In a scissor lift, three of the four inner frames are loaded hardest and need stronger arms; two of them carry a cylinder. Please design that arm; 360 are used a year.

Positions are along the arm from its lower pivot.
- Pivots at 0, 850 and 1700 mm. Each has a 40 mm round boss that passes through the arm.
- When the lift is closed, like frames lie 63 mm apart, with rubber pads between them.
- Sideways there is 40 mm between the outer arm and the space that the cylinder needs.
- A cylinder pushes with 33 kN, shared by two arms, nearly along them but 70 mm off their centreline. Its beam is joined to the arm at most 370 mm from an end pivot, with a reinforcing plate.
- Twin hose clamps sit on the inboard face, each on one M6 screw, at 710, 1000, 1230 and 1560 mm.
- Wet air; a damaged arm must be replaceable from stock material.

Closed height limits this arm more than anything. With a 63 mm pitch I can use a 60 mm tube and keep 3 mm for the pads. At 30 mm wide it also leaves room beside the outer arm.

The strength must then come from the wall. Half the cylinder's push at 70 mm offset is 16.5 × 0.07 = 1.2 kN m, or about 120 MPa in a 60 × 30 × 5 mm section. The pivots' forces add to that. I estimate the total below 0.6 of yield for S355 with the reinforcing plate, to be proved by a load test. A 4 mm wall would have about an eighth less section modulus.

The tube is sawn to 1760 mm, 30 mm beyond each end pivot. Three 40 mm holes go through both side walls, drilled in a jig so that arms match. The clamps' four 9 mm holes go through one wall only, for rivet nuts, since nobody can reach inside.

CAD program (build123d, mm):

```python
"""Cylinder arm. A thick-walled inner arm, of all stages but the third."""

import math
from build123d import *

OUTER_TUBE = (40, 60, 3, 6)
INNER_TUBE = (30, 60, 4, 6)
BASE_TUBE, CYLINDER_TUBE = (40, 60, 4, 6), (30, 60, 5, 7.5)  # thicker walls in the frames that are bent most
BEAM_TUBE = (80, 40, 4, 6)
TUBE_60 = (60, 60, 3, 6)
TUBE_50 = (50, 50, 4, 6)
TUBE_45 = (45, 45, 4, 8)
TUBE_40 = (40, 40, 4, 6)
TUBE_35 = (35, 35, 3, 6)
DECK_TUBE = (40, 25, 2, 3)
GUARD_TUBE = (30, 30, 2, 3)
GATE_TUBE = (25, 25, 2, 3)
CHANNEL = (50, 40, 4)  # web, legs, wall; drawn without its root radius of 4
CLEAR = {3: 3.4, 4: 4.5, 5: 5.5, 6: 6.6, 8: 9, 10: 11, 12: 13, 14: 15}  # clearance holes for screws
TAPPING_PILOT = {2.9: 2.3, 4.8: 3.8}
RIVET_NUTS = {6: (9, 13, 13.7, 6.5), 8: (11, 16, 15.4, 8)}
SHOULDER_D = 10
SHOULDER_THREAD = 13
SHOULDER_PLAY = 0.3
RAIL_D = 51
GAUGE = 550
HALF_FRAME = 220
FRAME_TOP = 584
FLANGE_T = 10
FLANGE_PLAY = 2.5
UNIT_Z = 35.8
WHEEL_X = HALF_FRAME + UNIT_Z
WHEEL_WIDTH = (GAUGE + RAIL_D) / 2 + FLANGE_PLAY + FLANGE_T - WHEEL_X
WHEEL_PLAY, AXLE_THREAD = 0.2, 26
AXLE_HALF = WHEEL_X + WHEEL_WIDTH + WHEEL_PLAY  # the end discs seat on the axle, so that their bolts don't load the bearings
ARM = 1700
RISE = 1110
RISE_CLOSED = 63
OUTER_X, INNER_X = 150, 105
ARM_OVER, END_TUBE_GAP = 30, 65
HALF_STACK = OUTER_X + OUTER_TUBE[0] / 2
INNER_FACE = INNER_X - INNER_TUBE[0] / 2
PIN_D = 25
PIVOT_D = 30
PIVOT_HEAD = (38, 2.5)
BOSS_D, BUSH_BOSS_D, BOSS_PROUD, END_PLAY = 40, 45, 3, 0.5  # a boss stands proud by the leg of its weld
PIVOT_BUSH, PIVOT_BUSHES = (34, 42, 2), {"Long pivot bush": 26, "Short pivot bush": 16}  # outside, flange, wall; lengths, from the inner arm outward
BUSH_BOSS_L = OUTER_TUBE[0] + 2 * BOSS_PROUD
BUSH_BOSS_X = OUTER_X - BUSH_BOSS_L / 2
SLEEVE_X, SLEEVE_END = BUSH_BOSS_X - PIVOT_BUSH[2] - END_PLAY, 176
PIN_BOSS_L = SLEEVE_END - SLEEVE_X  # as long as an axle's sleeve, which takes its place at the slide axle and the platform's anchor
PIN_BOSS_X = SLEEVE_X - PIN_BOSS_L
PIN_HEAD_X = BUSH_BOSS_X + BUSH_BOSS_L + PIVOT_BUSH[2] + END_PLAY
NIPPLE_SEAT, NIPPLE_THREAD, GREASE_WAYS = (18, -10), 8, (5, 3)  # the nipple is sunk in the pin, clear of the tracks: diameter and floor; the way along the pin, and out
GREASE_OUTLET = -END_PLAY - PIVOT_BUSHES["Short pivot bush"] - 4
SPRING_PIN_D = 6
SPRING_PIN_AT = 10
CROSS_TUBE_D = 35
CLAMP_AT = (710, 1000, 1230, 1560)
BEAM_CLAMP_X = 62
CABLE_POST = (16, 34)
PROP_X = 55.5
SADDLE_T = 8
DOUBLER = (400, 48, 4)
KEEPER_HEAD, KEEPER_R = (48, 4), 18.5  # a screw through its head locks a cylinder pin to its lug, so that it turns in the eye's bush only
FOOT_X = 470
LEG_LEAN = 4
SOCKET_HALF = 223
SOCKET_Z = FRAME_TOP - TUBE_50[1] / 2
STOW = 125
ARM_FROM = 126
GUIDE_D = 20
GUIDE_SLEEVE, GUIDE_SLEEVE_END, COLLAR = (32, 21, 60), 222, (32, 25)
LOCK_X = 203
LOCK_THREAD = (20, 1.5, 33)
LOCK_PIN = 10
FOOT_BALL_Z = 13.5
LEG_BOTTOM, LEG_TOP, LEG_CAP_T = 195, 715, 8  # along the leg, from the foot's ball
JACK_UP = 188
JACK_DOWN = 20
JACK_D = 20
FOOT_BLOCK_Z, BLOCK_T, THRUST = 44, 20, (35, 10)
JACK_FLOAT = 8
THRUST_SLEEVE = (26, 20.5, 20)
THRUST_Z = LEG_TOP - THRUST_SLEEVE[2] - THRUST[1]
JACK_COLLAR_Z = THRUST_Z - COLLAR[1]
FLAG_COLLAR_Z = JACK_COLLAR_Z - 20 - COLLAR[1]
FOOT_SENSOR_Z = FLAG_COLLAR_Z + COLLAR[1] - 3
GREASE_Z = 470
RAISED_SENSOR_Z = FLAG_COLLAR_Z - JACK_FLOAT - 14
JACK_NUT_Z, NUT_SPIGOT = FLAG_COLLAR_Z - JACK_UP - BLOCK_T, (28.5, 10)
STOP_PIN, JACK_TIP = (5, 24), (15, 18)
STOP_PIN_Z = JACK_NUT_Z - NUT_SPIGOT[1] - JACK_DOWN - STOP_PIN[0] / 2
CRANK_D = 10
CRANK_WASHER_T = 3
CRANK_Z = LEG_TOP + LEG_CAP_T + CRANK_WASHER_T + JACK_FLOAT + CRANK_D / 2
JACK_TO = CRANK_Z + 15
TRANSFER_YS = (640, 1860)
WEB_TOP = 520
POST_Z = (215, 515)
POST_GUIDE_Z = (275, 425)
HOLD_DOWN = (30, 3)
HOLD_DOWN_SCREW = 19
POLE_COVER_SCREWS = (900, 540)
POWER_X = -105
EAR = 10
MODULES = {  # on the backplate: size and place
    "Fuse": ((30, 60, 45), (POWER_X, -72)),
    "Contactor": ((44, 56, 45), (POWER_X, 0), (POWER_X, 70)),
    "PLC": ((90, 90, 58), (-10, 35)),
    "Drive controller": ((70, 120, 42), (95, 35)),
    "Tilt sensor": ((40, 40, 22), (100, -70)),
}
SENSOR_D = 12
ANGLE_SENSOR_AT = 70
DECK_LENGTH = 1900
DECK_FROM = -100
DECK_T = 4
DECK_MIDDLE = DECK_FROM + DECK_LENGTH / 2
POST_BRACKET = (50, 15)
POST_FACE = HALF_FRAME + POST_BRACKET[1]
POST_YS = (DECK_FROM + POST_BRACKET[0] / 2, DECK_MIDDLE, DECK_FROM + DECK_LENGTH - POST_BRACKET[0] / 2)
DECK_SCREW_X = 130
GUARD_H = 1100 + DECK_T
MID_RAIL_Z = 600
POST_BOLT_ZS = (35, 125)
POST_BOLT_HOLE = 11
SPACER = (12, CLEAR[8], GUARD_TUBE[1])
GATE_LUG_HOLE = 23
GATE_HINGE_X = POST_FACE - GATE_LUG_HOLE
GATE_OVER = 15
GATE_TOP_Z = GUARD_H - GATE_TUBE[0] / 2
CONSOLE_Z = 975
CONSOLE_BOLTS = (22, 54)
CLIP_X = 60
CLIP_SCREW = 13.5
X, Y, Z = Vector(1, 0, 0), Vector(0, 1, 0), Vector(0, 0, 1)
UP = (Align.CENTER, Align.CENTER, Align.MIN)


def at(origin, z=Z, x=None):
    """A place whose z points the given way."""
    return Plane(origin, x_dir=x or (Y if abs(Vector(z).X) > 0.9 else X), z_dir=z).location


def span(rise):
    return math.sqrt(ARM**2 - rise**2)


def leg_face_x(z):
    """Where the inner face of a stabiliser leg is at that height."""
    lean = math.radians(LEG_LEAN)
    return FOOT_X - (z - FOOT_BALL_Z) * math.tan(lean) - TUBE_45[0] / 2 / math.cos(lean)


SLIDE = span(RISE)
HOLD_DOWN_YS = (TRANSFER_YS[0] + TUBE_50[0] / 2 + HOLD_DOWN_SCREW, TRANSFER_YS[1] - TUBE_50[0] / 2 - HOLD_DOWN_SCREW)
HOLD_DOWN_L = HOLD_DOWN_YS[1] - HOLD_DOWN_YS[0] + 30
ANGLE_SENSOR = MODULES["Tilt sensor"][0]


def box_tube(section, start, end, mitres=(0, 0)):
    """Along z; a mitre moves its cut by tan(angle) for each mm of x."""
    width, height, wall, radius = section
    with BuildPart() as tube:
        with BuildSketch(Plane.XY.offset(start - width * bool(mitres[0]))):
            RectangleRounded(width, height, radius)
            RectangleRounded(width - 2 * wall, height - 2 * wall, radius - wall, mode=Mode.SUBTRACT)
        extrude(amount=end - start + width * (bool(mitres[0]) + bool(mitres[1])))
        for z, mitre, keep in ((start, mitres[0], Keep.TOP), (end, mitres[1], Keep.BOTTOM)):
            if mitre:
                split(bisect_by=Plane(Pos(0, 0, z) * Rot(0, -mitre, 0)), keep=keep)
    return tube.part


def drilled(blank, holes):
    """holes: where the drill enters, its direction, diameter and depth."""
    with BuildPart() as piece:
        add(blank)
        for start, way, diameter, depth in holes:
            with Locations(at(start, way)):
                Cylinder(diameter / 2, depth, align=UP, mode=Mode.SUBTRACT)
    return piece.part


def across(section, way, z, diameter, walls=2):
    """A hole through one wall or both of a tube along z."""
    size = section[0] if way.X else section[1]
    return (Z * z - way * size / 2, way, diameter, size if walls == 2 else section[2] + 1)


PIVOTS = (0, ARM / 2, ARM)
POST_BOLTS = {"End post": POST_BOLT_ZS, "Middle post": [*POST_BOLT_ZS, *[CONSOLE_Z + z for z in CONSOLE_BOLTS]]}
HOLES = {
    "Outer arm": [across(OUTER_TUBE, X, s, BUSH_BOSS_D) for s in PIVOTS],
    "End arm": [across(OUTER_TUBE, X, s, BUSH_BOSS_D if s else BOSS_D) for s in PIVOTS],
    "Inner arm": [across(INNER_TUBE, X, s, BOSS_D) for s in PIVOTS] + [across(CYLINDER_TUBE, X, s, RIVET_NUTS[6][0], 1) for s in CLAMP_AT],
    "Cross tube": [(Y * -CROSS_TUBE_D / 2, Y, SPRING_PIN_D, CROSS_TUBE_D)],
    "Pin boss": [((0, -BOSS_D / 2, SPRING_PIN_AT), Y, SPRING_PIN_D, BOSS_D)],
    "Pivot pin": [((0, -PIVOT_D / 2, PIN_BOSS_X + SPRING_PIN_AT - PIN_HEAD_X), Y, SPRING_PIN_D, PIVOT_D), ((0, -PIVOT_D / 2, GREASE_OUTLET), Y, GREASE_WAYS[1], PIVOT_D / 2)],
    "Grease way": [(Z * PIVOT_HEAD[1], -Z, d, PIVOT_HEAD[1] - z) for d, z in (NIPPLE_SEAT, (GREASE_WAYS[0], GREASE_OUTLET - 4), (6, NIPPLE_SEAT[1] - NIPPLE_THREAD))],
    "Pivot axle": [(Y * -PIN_D / 2, Y, SPRING_PIN_D, PIN_D)],
    "Cylinder pin": [((KEEPER_R, 0, KEEPER_HEAD[1]), -Z, CLEAR[6], KEEPER_HEAD[1])],
    "Cable post": [(Z * CABLE_POST[1], -Z, 8, SHOULDER_THREAD + 5)],
    "Outer beam": [across(BEAM_TUBE, -Y, BEAM_CLAMP_X, RIVET_NUTS[6][0], 1)],
    "Inner beam": [across(BEAM_TUBE, Y, PROP_X, RIVET_NUTS[8][0], 1)],
    "Track": [((0, 0, 0), Y, BOSS_D, CHANNEL[2] + 1)]  # for the anchor; the slide axle goes in with the stack closed, or held up
    + [((0, 0, z), Y, PIN_D + 1, CHANNEL[2] + 1) for z in (span(RISE_CLOSED), SLIDE)],
    "Arm socket": [across(TUBE_50, -Y, side * LOCK_X, LOCK_THREAD[0] + 1, 1) for side in (-1, 1)],
    "Stabiliser arm": [across(TUBE_40, -X, LOCK_X + shift, LOCK_PIN + 2, 1) for shift in (0, STOW)],
    "Leg": [*[across(TUBE_45, -Y, z, SENSOR_D, 1) for z in (FOOT_SENSOR_Z, RAISED_SENSOR_Z)], across(TUBE_45, X, GREASE_Z, 6, 1)],
    "Inner leg": [across(TUBE_35, X, STOP_PIN_Z, 10)],  # to drive the stop pin
    "Collar": [((0, -COLLAR[0] / 2, COLLAR[1] / 2), Y, SPRING_PIN_D, COLLAR[0])],
    "Guide rod": [((-GUIDE_D / 2, 0, z), X, SPRING_PIN_D, GUIDE_D) for z in (GUIDE_SLEEVE_END - GUIDE_SLEEVE[2] - COLLAR[1] / 2, GUIDE_SLEEVE_END + STOW + COLLAR[1] / 2)],
    "Jack screw": [((-JACK_TIP[0] / 2, 0, STOP_PIN_Z), X, STOP_PIN[0], JACK_TIP[0]), *[((0, -JACK_D / 2, z + COLLAR[1] / 2), Y, SPRING_PIN_D, JACK_D) for z in (FLAG_COLLAR_Z, JACK_COLLAR_Z)],
                   ((0, -JACK_D / 2, CRANK_Z), Y, CRANK_D + 0.1, JACK_D), (Z * JACK_TO, -Z, 6, JACK_TO - CRANK_Z)],
    "Foot block": [(Z * BLOCK_T, -Z, 16, BLOCK_T)],
    "Axle": [(Z * side * AXLE_HALF, -Z * side, 10, AXLE_THREAD) for side in (-1, 1)],
    "Hold-down": [((HOLD_DOWN[0] / 2, HOLD_DOWN[1], z), -Y, CLEAR[6], HOLD_DOWN[1]) for z in (15, HOLD_DOWN_L - 15)]
    + [((HOLD_DOWN[1], POLE_COVER_SCREWS[1] - WEB_TOP, (HOLD_DOWN_L + i * POLE_COVER_SCREWS[0]) / 2), -X, 5, HOLD_DOWN[1]) for i in (-1, 1)],
    "Deck rib": [across(DECK_TUBE, -Y, side * DECK_SCREW_X, TAPPING_PILOT[4.8], 1) for side in (-1, 1)] + [across(DECK_TUBE, Y, CLIP_X + CLIP_SCREW, TAPPING_PILOT[4.8], 1)],
    "Post bracket": [((0, -POST_BRACKET[1] / 2, z), Y, POST_BOLT_HOLE, POST_BRACKET[1]) for z in POST_BOLT_ZS],
    **{post: [across(GUARD_TUBE, Y, z, SPACER[0]) for z in heights] for post, heights in POST_BOLTS.items()},
    "Gate rail": [across(GATE_TUBE, Y, GATE_HINGE_X, SHOULDER_D + SHOULDER_PLAY)],
}
SAWN = {
    "Outer arm": (OUTER_TUBE, -END_TUBE_GAP, ARM + END_TUBE_GAP),
    "End arm": (OUTER_TUBE, -ARM_OVER, ARM + END_TUBE_GAP),
    "Base arm": (BASE_TUBE, -ARM_OVER, ARM + END_TUBE_GAP),
    "Inner arm": (INNER_TUBE, -ARM_OVER, ARM + ARM_OVER),
    "Cylinder arm": (CYLINDER_TUBE, -ARM_OVER, ARM + ARM_OVER),
    "End tube": (TUBE_60, -HALF_STACK, HALF_STACK),
    "Outer beam": (BEAM_TUBE, -HALF_STACK, HALF_STACK),
    "Inner beam": (BEAM_TUBE, DOUBLER[2] + SADDLE_T - INNER_FACE, INNER_FACE - DOUBLER[2] - SADDLE_T),
    "Arm socket": (TUBE_50, -SOCKET_HALF, SOCKET_HALF),
    "Stabiliser arm": (TUBE_40, ARM_FROM, leg_face_x(SOCKET_Z), (0, -LEG_LEAN)),
    "Leg": (TUBE_45, LEG_BOTTOM, LEG_TOP),
    "Inner leg": (TUBE_35, FOOT_BLOCK_Z + BLOCK_T, JACK_NUT_Z),
    "Transfer post": (TUBE_40, *POST_Z),
    "Post guide": (TUBE_50, *POST_GUIDE_Z),
    "Deck beam": (DECK_TUBE, DECK_FROM, DECK_FROM + DECK_LENGTH),
    "Deck rib": (DECK_TUBE, DECK_TUBE[0] - HALF_FRAME, HALF_FRAME - DECK_TUBE[0]),
    "End post": (GUARD_TUBE, 0, GUARD_H - GUARD_TUBE[0] / 2, (0, 45)),
    "Middle post": (GUARD_TUBE, 0, GUARD_H - GUARD_TUBE[0]),
    "Top rail": (GUARD_TUBE, POST_YS[0] - DECK_MIDDLE, POST_YS[2] - DECK_MIDDLE, (-45, 45)),
    "Knee rail": (GUARD_TUBE, GUARD_TUBE[0] / 2, POST_YS[2] - DECK_MIDDLE - GUARD_TUBE[0] / 2),
    "Gate rail": (GATE_TUBE, -GATE_HINGE_X - GATE_OVER, GATE_HINGE_X + GATE_OVER),
    "Gate stile": (GATE_TUBE, MID_RAIL_Z + GATE_TUBE[0] / 2, GATE_TOP_Z - GATE_TUBE[0] / 2),
}
HOLES["Base arm"] = HOLES["End arm"] + [across(BASE_TUBE, X, ANGLE_SENSOR_AT + i * (ANGLE_SENSOR[0] + EAR) / 2, 4, 1) for i in (-1, 1)]
HOLES["Cylinder arm"] = HOLES["Inner arm"]
name = "Cylinder arm"

result = drilled(box_tube(*SAWN[name]), HOLES.get(name, []))
```
